At the end of a fire monitor's foam tube, a straight mouth gathers the expanded foam into one stream before it flies. It continues a cone whose small end is 108 mm outside with a 1.5 mm wall, and the straight run should be at least 100 mm long. The tube is latched on by hand, stood on the ground and knocked about, carries foam agent and water at almost no pressure, and 150 are made a year.

Almost no pressure acts here, so handling and corrosion decide. The mouth is 304 stainless, which stands foam agent without paint.

Diameter and wall follow the cone, 108 × 1.5 mm, so the two edges meet flush for a butt weld and the foam finds no step. I make it 113 mm long, a little more than its width.

It is rolled from a laser-cut strip about 335 mm long and seam-welded. At 150 a year that needs no tools of its own, and the diameter doesn't depend on what tube sizes are in stock. The strip's edges are tumbled, because hands hold the open end, and the welds are polished afterwards.

The part in build123d (millimetres):

```python
"""Foam mouth. z runs up from the face that the whole foam tube stands on; the mouth meets the cone at z = 405 and is open at z = 518."""

from build123d import *

def half(profile):
    """Half section of a round piece through (diameter, z)."""
    return Face(Wire.make_polygon([(d / 2, 0, z) for d, z in profile]))


def tube(d, bore, z0, z1):
    return Solid.revolve(half([(bore, z0), (d, z0), (d, z1), (bore, z1)]), 360, Axis.Z)


FOAM_MOUTH_D = 108
FOAM_T = 1.5
FOAM_HEIGHTS = (62, 345, 405, 518)

with BuildPart() as mouth:
    add(tube(FOAM_MOUTH_D, FOAM_MOUTH_D - 2 * FOAM_T, *FOAM_HEIGHTS[2:]))

result = mouth.part
```
